The wheel hubs of our delivery robot are open at the outer end, where the axle and its bearing lie. A cap must close each one against rain and dirt and give the wheel a clean face.

Datum: the wheel's axis and the tyre's middle plane, outward positive. The hub has a flat face at 23 mm, out to a radius of 69 mm. From it rises a round boss, 50 mm in diameter, that ends at 33 mm. The boss has a 34 mm bore, and the axle's end stands inside it at 31 mm. The tyre's sidewall bulges to 27 mm. To keep the robot within its permitted width, nothing may pass 83 mm.

The cap turns with the wheel, scrapes along walls now and then, and stands in sun, salt and wash water. Nothing else loads it. 900 a year.

At 900 a year a small injection mould pays, and ASA keeps its colour outdoors. The cap is a shallow cone, 110 mm across where it lands on the hub's face and 90 mm at the front, so it slides off a wall instead of catching. Its front lies at 35.5 mm, which leaves 0.5 mm over the boss.

The front is 2 mm thick and the cone 1.6 to 2 mm. A thin ring inside drops over the 50 mm boss with 0.05 mm of play all round at its root and centres the cap while the adhesive sets. The ring is 1.15 mm thick at its tip and 1.45 at its root, so it releases from the core and is thinner than the wall it stands on. The cone is its own draft.

A disc 30 mm across is sunk 0.4 mm into the front. The gate sits in the middle of the back, hidden over the axle's end, and the sprue is milled off there.

The part in FreeCAD (millimetres):

```python
"""Hub cap."""

import math

import FreeCAD as App
import Part
from FreeCAD import Vector

BOND = 0.05
CAP_R = 55
CAP_FACE_R = 45
CAP_DISC = (15, 0.4)
CAP_Z = 35.5
CAP_WALL = 2
HUB_FACE_Z = 23
HUB_BOSS_R = 25


def outline(points):
    """A polygon; a third number rounds that corner."""
    flat = [Vector(p[0], 0, p[1]) for p in points]
    corners = []
    for i, p in enumerate(points):
        corner = flat[i]
        if len(p) > 2:
            r = p[2]
            a = (flat[i - 1] - corner).normalize()
            b = (flat[(i + 1) % len(flat)] - corner).normalize()
            half = a.getAngle(b) / 2
            start = corner + a * (r / math.tan(half))
            middle = corner + (a + b).normalize() * (r / math.sin(half) - r)
            end = corner + b * (r / math.tan(half))
            corners.append((start, middle, end))
        else:
            corners.append((corner,))
    edges = []
    for a, b in zip(corners, corners[1:] + corners[:1]):
        if len(a) > 1:
            edges.append(Part.Arc(*a).toShape())
        edges.append(Part.LineSegment(a[-1], b[0]).toShape())
    return Part.Face(Part.Wire(edges))


def turned(profile):
    """Revolves a profile in (r, z)."""
    return outline(profile).revolve(Vector(0, 0, 0), Vector(0, 0, 1), 360)


CAP_OUT = [(CAP_R, HUB_FACE_Z), (CAP_FACE_R, CAP_Z, 3), (CAP_DISC[0] + 0.5, CAP_Z), (CAP_DISC[0], CAP_Z - CAP_DISC[1]), (0, CAP_Z - CAP_DISC[1])]
CAP_IN = [(0, CAP_Z - CAP_WALL), (HUB_BOSS_R + BOND, CAP_Z - CAP_WALL), (HUB_BOSS_R + 0.15, HUB_FACE_Z + 4), (HUB_BOSS_R + 1.3, HUB_FACE_Z + 4), (HUB_BOSS_R + 1.5, CAP_Z - CAP_WALL),
          (CAP_FACE_R - 0.9, CAP_Z - CAP_WALL, 1), (CAP_R - CAP_WALL, HUB_FACE_Z)]

result = turned(CAP_OUT + CAP_IN)
Part.show(result)
```
